A conveyor drum motor has motor and gears sealed inside the belt pulley; this casing holds the stator and is the middle of the fixed beam round which the drum turns. From the middle of the stator (180.1 mm across, 140 mm long, with a 6.5 x 3 mm keyway 5° from the bottom), the joint faces lie 125 mm each way and meet castings with 183.98 x 4 mm spigots, M10 bolts at 45° on a 208 mm circle and the rotor's bearings; the coil ends are 173 mm across, and vanes in the drum pass at 126 mm radius. The air gap is only 0.35 mm, oil stands up to 36 mm below the axis and is also flung over the windings to cool them, and the casing takes 480 N m of bending and up to 900 N m of starting torque; we need 1,500 a year.

The casing has to keep a 0.35 mm air gap even, pass on bending and torque, and let oil through. It is grey iron, sand cast round a core. The barrel is 192 mm outside, 6 mm thick round the stator; at 182 mm bore the bending gives 480,000 / 134,000 = 3.6 MPa.

The stator is pressed 0.1 mm tight into a 180 mm seat, up to a shoulder of 176 mm bore that the 173 mm coil ends can pass. The first 16 mm are bored to 180.4 mm, so the stator turns freely until its keyway finds a pin.

Four lugs at each end take the M10 threads. The rear lugs are turned to 228 mm in the same chucking as the seat, and the gear end is bored from that band, which keeps both spigot bores true to the stator. Two 20 mm holes below let the bath in; two above let the spray out.

CAD program (CadQuery, mm):

```python
"""Stator casing. Origin in the middle of the stator, with z toward the gear end.

It is drawn with its lugs on x and y, 45 degrees back from its place in the beam: the bottom, as fitted, lies here at 225 degrees.
"""

import math
import cadquery as cq

cast_fillet = 3
spigot_d = 184
spigot_length = 4
lug_count = 4
lug_circle = 208
lug_d = 24
frame_thread_depth = 19
casing_d, casing_end_d, casing_length, casing_shoulder_d, casing_lead_d, casing_step = 192, 198, 250, 176, 182, 4
lug_length, lug_flank, lug_slope, oil_hole_d, oil_hole_offset = 28, 12, 45, 20, 95
chucking_d = 228  # the rear lugs are turned with the stator's seat, and hold the casing true while its gear end is bored
casing_guide_d, casing_guide_length = 180.4, 16  # here the stator still turns freely, until its keyway has found the pin
stator_d = 180
stack_length = 140
stator_pin_d, stator_pin_length, stator_pin_angle, stator_pin_reach = 6, 10, 275, 2.5
cone_wall = 8
pitch = {2.5: 0.45, 3: 0.5, 4: 0.7, 5: 0.8, 6: 1, 10: 1.5}
casing_z = casing_length / 2


def tan(degrees):
    return math.tan(math.radians(degrees))


def polar(radius, degrees, z=0):
    return cq.Vector(radius * math.cos(math.radians(degrees)), radius * math.sin(math.radians(degrees)), z)


def spaced(count, start=0):
    return [start + 360 * k / count for k in range(count)]


def radial(radius, degrees, z=0):
    """A workplane on a cylinder, with z pointing outward and x along the drum."""
    return cq.Workplane(cq.Plane(origin=polar(radius, degrees, z), xDir=(0, 0, 1), normal=polar(1, degrees)))


def turned(*corners):
    """A round piece, from half its section through corners (r, z)."""
    return cq.Workplane("XZ").polyline(corners).close().revolve(360, (0, 0, 0), (0, 1, 0))


def tapped(d, depth, point=118):
    """The room of a blind hole below z = 0, with the drill's point and the thread at its major diameter."""
    core = round(d - pitch[d], 1) / 2
    bottom = depth + 3 * pitch[d]
    return turned(
        (0, 0), (d / 2, 0), (d / 2, -depth), (core, -depth), (core, -bottom), (0, -bottom - core / tan(point / 2)),
    )


lug_angles = spaced(lug_count, 180 / lug_count)


def casing_casting(end):
    """The barrel and its lugs, solid, up to end on either side; the lugs lie on x and y, so that it leaves the sand along y."""
    tip, foot = lug_circle / 2 + lug_d / 2 + 1, casing_z - lug_length
    waist = foot - (tip - casing_d / 2) / tan(lug_slope)
    flank = polar(lug_d / 2, 90 - lug_flank) + cq.Vector(lug_circle / 2, 0, 0)
    root = flank + polar(1.5 * lug_d, 180 - lug_flank)
    lug = (
        cq.Workplane("XY")
        .moveTo(root.x, -root.y)
        .lineTo(flank.x, -flank.y)
        .threePointArc((lug_circle / 2 + lug_d / 2, 0), (flank.x, flank.y))
        .lineTo(root.x, root.y)
        .close()
        .extrude(end, both=True)
    )
    casting = cq.Workplane("XY").circle(casing_end_d / 2).extrude(end, both=True)
    for angle in spaced(lug_count):
        casting = casting.union(lug.rotate((0, 0, 0), (0, 0, 1), angle))

    # the corners between the lugs' flanks and the barrel
    casting = (
        casting.edges("|Z")
        .filter(lambda e: abs(math.hypot(e.Center().x, e.Center().y) - casing_end_d / 2) < 0.01)
        .fillet(2 * cast_fillet)
    )

    groove = (
        cq.Sketch()
        .polygon([(tip, -foot), (tip, foot), (casing_d / 2, waist), (casing_d / 2, -waist), (tip, -foot)])
        .vertices("<X")
        .fillet(2 * cast_fillet)
    )
    return casting.cut(cq.Workplane("XZ").placeSketch(groove).revolve(360, (0, 0, 0), (0, 1, 0)))


stack, recess, spigot = stack_length / 2, casing_z - spigot_length - 1, spigot_d / 2
casing = casing_casting(casing_z).cut(turned(
    (0, -casing_z), (spigot + 0.5, -casing_z), (spigot, 0.5 - casing_z), (spigot, -recess), (casing_lead_d / 2, -recess), (casing_lead_d / 2, -stack - casing_step),
    (casing_guide_d / 2, -stack), (casing_guide_d / 2, casing_guide_length - stack - 1), (stator_d / 2, casing_guide_length - stack),
    (stator_d / 2, stack), (casing_shoulder_d / 2, stack), (casing_shoulder_d / 2, stack + casing_step), (casing_lead_d / 2, stack + 2 * casing_step), (casing_lead_d / 2, recess),
    (spigot, recess), (spigot, casing_z - 0.5), (spigot + 0.5, casing_z), (0, casing_z),
))

casing = casing.cut(
    cq.Workplane("XY", origin=(0, 0, -casing_z))
    .circle((chucking_d + lug_d) / 2)
    .circle(chucking_d / 2)
    .extrude(casing_z)
)

for angle in spaced(lug_count):
    hole = tapped(10, frame_thread_depth).translate(polar(lug_circle / 2, angle, casing_z))
    casing = casing.cut(hole).cut(hole.mirror("XY"))

for side in (1, -1):
    for angle in (90, 270):  # as fitted: the bath comes in below, and the oil flung over the windings leaves above
        casing = casing.cut(
            radial(casing_end_d / 2, angle - lug_angles[0], side * oil_hole_offset)
            .circle(oil_hole_d / 2)
            .extrude(2 * cone_wall, both=True)
        )

casing_pin = radial(
    stator_d / 2 - stator_pin_reach + stator_pin_length,
    stator_pin_angle - lug_angles[0],
    (casing_guide_length - stack_length) / 2,
)
casing = casing.cut(casing_pin.circle(stator_pin_d / 2).extrude(-stator_pin_length))

result = casing
```
